Please design the housing that carries one driven wheel's shaft on an outdoor robot, so that the gearhead behind it sees torque only.

All distances run outward from the mounting bracket's face. The bracket offers a 60 mm seat, 3 deep, and four M6 threads on a 76 circle. Four M5 screw heads on a 40 circle stand 2 proud of it. A 30 mm jaw coupling fills 3 to 38; its outer clamp screw, at 32.5, must be reached from below, and the jaws, at 14 to 27, must be seen. Two sealed 6002 bearings (15 x 32 x 9) start at 42 and 67. The tyre's mid-plane is at 50. The wheel's web begins at 82, and its rim leaves a 150 bore from 25 outward.

Worst loads: 500 N radially at the tyre, with 130 N sideways at 100 mm radius. Ten a year.

Alignment matters more than strength here. Turned 6061-T6 suits ten a year and lets one chucking cut a single 32 mm H7 bore for both bearings, so they can't be out of line. A 2.5 mm lip stops the inner bearing, and a circlip holds the outer one.

Behind the lip the piece opens into a bell of 50 bore, which clears the gearhead's screw heads (48.5 across) and the coupling. A 20 mm hole underneath, centred at 25, shows the jaws and reaches the clamp screw.

The spigot centres in the bracket; a 92 mm flange, 8 thick, takes the four M6 screws. The nose is 44 across, a 6 mm wall round the bearings, and ends at 80, 2 short of the wheel's web.

At the flange the moment is 500 x 42 + 130 x 100 = 34 N m. The 60/50 tube has a section modulus of 11,000 mm³, so the stress is about 3 MPa.

CAD program (build123d, mm):

```python
"""Bearing housing. A bell over the coupling, and a nose with one H7 seat for both bearings.

z runs outward from the gearhead's face, so the bracket's face, from which the brief measures, lies at z = 12; y is up."""

import math
from build123d import *

CLEAR = {3: 3.4, 4: 4.5, 5: 5.5, 6: 6.6, 8: 9}  # ISO 273 clearance holes
BRACKET_T = 12
HOUSING_PILOT, PILOT_DEEP, FLANGE_D, FLANGE_T, FLANGE_PCD = 60, 3, 92, 8, 76
BELL_BORE, BELL_END, NOSE_D, LIP_D, LIP_T = 50, 58, 44, 28, 2.5
BELL_WINDOW_D, BELL_WINDOW_Z = 20, 37  # underneath, to see the jaws meet and to reach the clamp screw
BEARING_OD = 32
BEARING_W = 9
BEARING_Z = 54
SPACER_L = 16
OUTER_BEARING_Z = BEARING_Z + BEARING_W + SPACER_L
CLIP_Z, CLIP_GROOVE_D, CLIP_GROOVE_W = OUTER_BEARING_Z + BEARING_W, 33.7, 1.3  # DIN 472 32 x 1.2
HOUSING_END = CLIP_Z + 4
EDGE = 0.5  # lead-in chamfer
LOW = (Align.CENTER, Align.CENTER, Align.MIN)


def ring(diameter, count=4, start=45):
    return [(diameter / 2 * math.cos(a), diameter / 2 * math.sin(a)) for a in (math.radians(start + k * 360 / count) for k in range(count))]


def outline(points, radii=None):
    """A closed outline; radii rounds the corners that it names by their place in the list."""
    with BuildSketch() as flat:
        with BuildLine():
            Polyline(*points, close=True)
        make_face()
        for k, radius in (radii or {}).items():
            fillet(flat.vertices().sort_by_distance(points[k])[0], radius)
    return flat.sketch


def half_section(points, radii=None):
    """The half section (radius, z) of a round piece."""
    return Plane.XZ * outline(points, radii)


HOUSING_START, HOUSING_SPIGOT_R = BRACKET_T - PILOT_DEEP + EDGE, HOUSING_PILOT / 2 - 0.02
HOUSING_SPIGOT = [(HOUSING_SPIGOT_R - EDGE, HOUSING_START), (HOUSING_SPIGOT_R, HOUSING_START + EDGE), (HOUSING_SPIGOT_R, BRACKET_T),
                  (FLANGE_D / 2 - EDGE, BRACKET_T), (FLANGE_D / 2, BRACKET_T + EDGE), (FLANGE_D / 2, BRACKET_T + FLANGE_T - EDGE)]
HOUSING_NOSE = [(NOSE_D / 2 - 1, HOUSING_END), (NOSE_D / 2, HOUSING_END - 1), (NOSE_D / 2, BELL_END + 4), (HOUSING_PILOT / 2, BELL_END - 4),
                (HOUSING_PILOT / 2, BRACKET_T + FLANGE_T), (FLANGE_D / 2 - EDGE, BRACKET_T + FLANGE_T), (FLANGE_D / 2, BRACKET_T + FLANGE_T - EDGE)]
HOUSING_BELL = [(BELL_BORE / 2 + EDGE, HOUSING_START), (BELL_BORE / 2, HOUSING_START + EDGE), (BELL_BORE / 2, BEARING_Z - LIP_T - 3),
                (BELL_BORE / 2 - 3, BEARING_Z - LIP_T), (LIP_D / 2, BEARING_Z - LIP_T)]
HOUSING_SEAT = [(BEARING_OD / 2 + EDGE, HOUSING_END), (BEARING_OD / 2, HOUSING_END - EDGE), (BEARING_OD / 2, BEARING_Z), (LIP_D / 2, BEARING_Z)]

with BuildPart() as housing:
    revolve(half_section(HOUSING_SPIGOT + HOUSING_NOSE[-2::-1] + HOUSING_SEAT + HOUSING_BELL[::-1]), Axis.Z)
    with Locations((0, 0, CLIP_Z)):
        Cylinder(CLIP_GROOVE_D / 2, CLIP_GROOVE_W, align=LOW, mode=Mode.SUBTRACT)
    with Locations(*ring(FLANGE_PCD)):
        Hole(CLEAR[6] / 2)
    with Locations(Location((0, 0, BELL_WINDOW_Z), (90, 0, 0))):
        Cylinder(BELL_WINDOW_D / 2, HOUSING_PILOT, align=LOW, mode=Mode.SUBTRACT)

result = housing.part
```
